This rod joins a pump's crosshead to its ceramic plunger and passes the seal that keeps oil in. All lengths are from the crosshead's front face. That face has a 25 mm bore 18 mm deep, crossed by a 6 mm pin 8.5 mm in. The seal, for a 40 mm rod, lies 73 to 81 mm ahead when the crosshead is fully back and 3 to 11 mm ahead when it is fully forward. Fully forward, a fixed part stands 89 mm ahead. The plunger has a 16 mm bore 12 mm deep in its base and sits on a 1 mm disc; an M10 screw through it ends 13 mm behind the rod's front face. The push is 27.1 kN and the return pull slight. Oil is on one side, dripping water on the other. 1,200 a year.

The seal wants a hard, smooth surface and the drips want stainless, so the rod is turned from 420 stainless, hardened and ground.

Its 40 mm part must still fill the seal when fully back, so it has to be longer than 81 mm. With the 1 mm disc it must stay under 89 mm. I make it 85 mm, which leaves 4 mm at one end and 3 mm at the other.

The stub is 24.98 mm, a close slip fit 17 mm long. The shoulder takes the push on about 655 mm2, at 41 MPa, and the cross pin only has to pull. In front, a 15.94 mm nose 10 mm long centres the plunger.

The M10 thread starts in the nose and is 27 mm deep, so the screw engages 23 mm. A 1.5 mm chamfer at the front leads the rod into the seal.

The model, in FreeCAD:

```python
"""Guide rod."""

import FreeCAD as App
import Part
from FreeCAD import Vector

M10 = (10, 1.5, 8.5)
SLIP = 0.06  # running and slip fits, off the shaft
GUIDE_ROD_D, GUIDE_ROD_L, ROD_STUB, ROD_NOSE = 40, 85, (25, 17), (16, 10)
STUB_PIN, STUB_PIN_AT = (6, 40), 8.5  # the stub is a close slip fit: the shoulder pushes, and this spring pin pulls
PLUNGER_THREAD = 27

# Rod, with its stub below and its nose above
rod_r = GUIDE_ROD_D / 2
stub_r = ROD_STUB[0] / 2 - 0.01
nose_r = (ROD_NOSE[0] - SLIP) / 2
top = GUIDE_ROD_L + ROD_NOSE[1]
profile = Part.makePolygon([
    Vector(0, 0, -ROD_STUB[1]),
    Vector(stub_r - 1, 0, -ROD_STUB[1]),
    Vector(stub_r, 0, -ROD_STUB[1] + 1),
    Vector(stub_r, 0, 0),
    Vector(rod_r - 0.5, 0, 0),
    Vector(rod_r, 0, 0.5),
    Vector(rod_r, 0, GUIDE_ROD_L - 1.5),
    Vector(rod_r - 1.5, 0, GUIDE_ROD_L),
    Vector(nose_r, 0, GUIDE_ROD_L),
    Vector(nose_r, 0, top - 0.5),
    Vector(nose_r - 0.5, 0, top),
    Vector(0, 0, top),
    Vector(0, 0, -ROD_STUB[1]),
])
rod = Part.Face(profile).revolve(Vector(0, 0, 0), Vector(0, 0, 1), 360)

# Tapped hole, drilled three pitches deeper
down = Vector(0, 0, -1)
rod = rod.cut(Part.makeCylinder(M10[0] / 2, PLUNGER_THREAD, Vector(0, 0, top), down))
rod = rod.cut(Part.makeCylinder(M10[2] / 2, PLUNGER_THREAD + 3 * M10[1], Vector(0, 0, top), down))

# Cross hole for the spring pin
pin_hole = Part.makeCylinder(
    STUB_PIN[0] / 2, 2 * GUIDE_ROD_D, Vector(0, -GUIDE_ROD_D, -STUB_PIN_AT), Vector(0, 1, 0)
)

result = rod.cut(pin_hole)
Part.show(result)
```
